When the owner lifts the filter out of our pool robot, a hand can reach the pump. This part keeps fingers off the propeller while at least 14 m³/h of strained water flows in.

All positions lie along the pump's shaft, from the end face of the shaft-seal boss, toward the outlet. The boss is 27.6 mm across at 0 and 27.7 at -3.5. It holds two seals in a 22 mm bore, which should not be able to creep out. The 8 mm shaft passes through. A propeller hub up to 14.2 mm across begins at 11.7; the blades, 63 mm across, begin at 35.5.

The outlet duct starts at 28.7, with a bore of 67 mm and an outside of 72. It has a 4.2 mm keyway at the top, 2.7 deep, and is screwed down from behind. It relies on this part to be centred on the shaft.

Chlorinated or salt water, 5 to 45 °C. 30,000 a year.

The guard has to close a ring-shaped gap 28.7 mm long without choking the pump. A cone gives more open area than a flat grille. Four rings, each 1.3 mm wide and 2.3 deep, step outward between a collar and a flange. No gap is over 4 mm, and together they leave about 2,600 mm², so 14 m³/h passes at 1.5 m/s.

Seen along the shaft the rings don't overlap. Two mould halves can therefore meet between them, and the tool needs no slides. Six ribs, 2 mm thick, tie the rings together. Glass-filled PP keeps these thin sections stiff in warm water.

The collar fits over the boss with 0.1 mm of clearance all round. A lip in it, open to 18 mm, covers the edge of the 22 mm bore and keeps the seals in. The flange carries a 2.5 mm spigot that centres the duct, and a 4 mm key that stops the guard turning. The duct, once screwed down, holds it in place.

The part in CadQuery (millimetres):

```python
"""Inlet guard. A cone of rings from the seals' boss to the duct's mouth. It keeps fingers in the empty well from the propeller, and centres the duct on the shaft.

z runs along the pump's shaft toward the outlet, with the end face of the seals' boss at z = 170.3; y points down, so the key at -y is at the top."""

import cadquery as cq

PUMP_FACE = 154.5
SEAL_WIDTH = 6
SEAL_SEAT = 3
SEAL_BOSS = 28
SEAL_MOUTH = SEAL_SEAT + 2 * SEAL_WIDTH + 0.8
DUCT_R = 33
DUCT_WALL = 2.5
DUCT_MOUTH = 199
CAGE_RINGS, CAGE_RING, CAGE_KEY = 5, (1.3, 2.3), 4  # the inlet guard's rings leave slots under 4


def turned(profile):
    """A half section (r, z), revolved about z."""
    return cq.Workplane("XZ").polyline(profile).close().revolve(360, (0, 0), (0, 1))


CAGE_FROM = PUMP_FACE + SEAL_MOUTH
CAGE_LINE = [(SEAL_BOSS / 2 + 1.3, CAGE_FROM + 1), (DUCT_R - 0.9, DUCT_MOUTH - 1)]

(r0, z0), (r1, z1) = CAGE_LINE
thick, high = CAGE_RING
boss, spigot = SEAL_BOSS / 2 - 0.05, DUCT_R + 0.22

guard = turned([
    (boss + 0.4, CAGE_FROM - 3.5),
    (boss + 2, CAGE_FROM - 3.5),
    (boss + 2.1, CAGE_FROM - 1),
    (boss + 2.1, CAGE_FROM + 2),
    (9, CAGE_FROM + 2),
    (9, CAGE_FROM),
    (boss, CAGE_FROM),
    (boss, CAGE_FROM - 2.7),
])
guard = guard.union(turned([
    (spigot - 1.6, DUCT_MOUTH - 2),
    (DUCT_R + DUCT_WALL - 0.3, DUCT_MOUTH - 2),
    (DUCT_R + DUCT_WALL - 0.3, DUCT_MOUTH),
    (spigot, DUCT_MOUTH),
    (spigot, DUCT_MOUTH + 2.5),
    (spigot - 1.5, DUCT_MOUTH + 2.5),
]))

for k in range(1, CAGE_RINGS):
    r, z = r0 + (r1 - r0) * k / CAGE_RINGS, z0 + (z1 - z0) * k / CAGE_RINGS
    ring = cq.Workplane("XZ").moveTo(r, z).rect(thick, high).revolve(360, (0, 0), (0, 1))
    guard = guard.union(ring)

rib = (
    cq.Workplane("XZ")
    .polyline([(r0 - 1.5, z0), (r0, z0 - 3), (r1 + 1.5, z1), (r1 - 0.5, z1 + 2)])
    .close()
    .extrude(1, both=True)
)
for k in range(6):
    guard = guard.union(rib.rotate((0, 0, 0), (0, 0, 1), 60 * k))

key_from, key_to = -DUCT_R - DUCT_WALL + 0.4, 0.5 - spigot
key = cq.Workplane("XY", origin=(0, key_from, DUCT_MOUTH - 1)).box(
    CAGE_KEY, key_to - key_from, 3.5, centered=(True, False, False)
)

result = guard.union(key)
```
